It closes the rear of a robot joint's motor, holds the rear shaft bearing and carries the brake. Put z = 0 on the brake's mounting face, z toward the motor. Angles run anticlockwise as seen from the brake. The motor sleeve, 125 mm bore and 131 outside, ends at z = 7. The bearing, 50 x 65 x 7, lies from z = 3 to 10 and must be free to slide, pushed by a wave washer with 80 N in the 1.5 mm behind it. Windings end at z = 10.5, between 98.6 and 119.4 mm diameter. Four M4 screws on a 136 circle from 30° pull the part toward the motor, their 7 mm heads on the brake's side. Three M5 screws on a 90 circle from 0° reach z = 8 and hold the 8 N m brake. Six thick motor leads pass at 250°, in a bundle about 10 mm wide. The unit must slide through a 146 mm opening. 1200 a year.

The shaft runs true only if the bearing's seat is concentric with the sleeve, so seat and pilot are turned in one chucking, from 7075-T6 bar. The pilot is 0.05 mm over the sleeve's 125 mm bore and 2 mm high.

The 65 mm seat is 8.5 mm deep, for the bearing and its washer. A lip with a 57 mm bore backs the washer and stays clear of the bearing's inner ring. A 77 mm hub carries the seat to z = 10, just short of the windings.

The outside is 143.5 mm: it just covers the M4 heads and still passes the 146 mm opening. The rim is 7 mm thick. Further in, the pilot makes it 9 mm, which gives the brake's M5 screws 8 mm of thread. A 16 mm wide notch in the rim lets the leads out; it stops at 63.5 mm radius, so it leaves the pilot whole.

The model, in CadQuery:

```python
"""Shoulder rear plate, in its joint's frame: the brake's mounting face is at z = 136, and the motor lies below it."""

import cadquery as cq

CLEARANCE = {2.5: 2.9, 3: 3.4, 4: 4.5, 5: 5.5, 6: 6.6, 12: 13.5}
HEAD = {2.5: 4.5, 3: 5.5, 4: 7, 5: 8.5, 6: 10, 12: 18}
SLEEVE_PRESS = 0.05  # of both bearing plates in the stator sleeve
LEAD_IN = 0.5
PILOT_HEIGHT = 2  # of the bearing plates in the stator sleeve
SNAP_RING = (2.3, 1.5)
SNAP_LAND = 2
BEARING_WALL = 2  # between locating bearing and shaft seal
WINDING_GAP = 1.5
ROTOR_ROOM = 5  # from the front plate's hub to the stack, for the shaft's collar
WAVE_WASHER_ROOM = 1.5
TIE_START, TIE_COUNT = 30, 4
MOTOR_LEAD_ANGLE = 250

gear_l = 47
# motor
motor = (125, 45, 96, 80)  # stator diameter, stack length, stator bore, rotor bore
winding = (6.5, 2.8)  # height over the stack, bare rim
plates = (12, 7)  # front, rear
lead_slot = 16  # in the rear plate
tie_screws = (4, 136, 85)  # thread, circle, length
front_bearing = (55, 72, 9)
rear_bearing = (50, 65, 7)
shaft_seal = (60, 70, 7)
brake_screws = (5, 90, 35)  # thread, circle, length

# the wave generator lies at the front plate, so bearing and seal stand out toward the motor
seal_z = gear_l + SNAP_LAND + SNAP_RING[1] + front_bearing[2] + BEARING_WALL
stack_z = seal_z + shaft_seal[2] + LEAD_IN + ROTOR_ROOM
stack_end = stack_z + motor[1]
rear_z = stack_end + winding[0] + WINDING_GAP + PILOT_HEIGHT
brake_z = rear_z + plates[1]
washer_z = brake_z - 1.5 - WAVE_WASHER_ROOM
rear_bearing_z = washer_z - rear_bearing[2]


def bearing_lands(size):
    """Outer diameter of the inner ring, and bore of the outer ring."""
    bore, d, _ = size
    return round(bore + 0.28 * (d - bore)), round(d - 0.28 * (d - bore))


rear_plate_d = tie_screws[1] + HEAD[tie_screws[0]] + 0.5

(tie, tie_circle, _), (m, circle, _) = tie_screws, brake_screws
seat, lip, pilot, low = rear_bearing[1], bearing_lands(rear_bearing)[0] + 3, motor[0] + SLEEVE_PRESS, rear_z - PILOT_HEIGHT
hub, floor = seat + plates[0], washer_z + WAVE_WASHER_ROOM

plate = (
    cq.Workplane("XZ")
    .polyline([
        (seat / 2, rear_bearing_z + LEAD_IN), (seat / 2 + LEAD_IN, rear_bearing_z),
        (hub / 2 - 0.3, rear_bearing_z), (hub / 2, rear_bearing_z + 0.3),
        (hub / 2, low),
        (pilot / 2 - LEAD_IN, low), (pilot / 2, low + LEAD_IN),
        (pilot / 2, rear_z),
        (rear_plate_d / 2 - 0.3, rear_z), (rear_plate_d / 2, rear_z + 0.3),
        (rear_plate_d / 2, brake_z - 0.3), (rear_plate_d / 2 - 0.3, brake_z),
        (lip / 2 + 0.3, brake_z), (lip / 2, brake_z - 0.3),
        (lip / 2, floor),
        (seat / 2, floor),
    ])
    .close()
    .revolve(360, (0, 0, 0), (0, 1, 0))
    .copyWorkplane(cq.Workplane("XY", origin=(0, 0, brake_z)))
    .polarArray(tie_circle / 2, TIE_START, 360, TIE_COUNT)
    .hole(CLEARANCE[tie])
    .polarArray(circle / 2, 0, 360, 3)
    .hole(m)
    # the motor's leads pass the rear plate at its rim
    .polarArray((motor[0] + lead_slot) / 2 + 1, MOTOR_LEAD_ANGLE, 360, 1)
    .hole(lead_slot)
)

result = plate
```
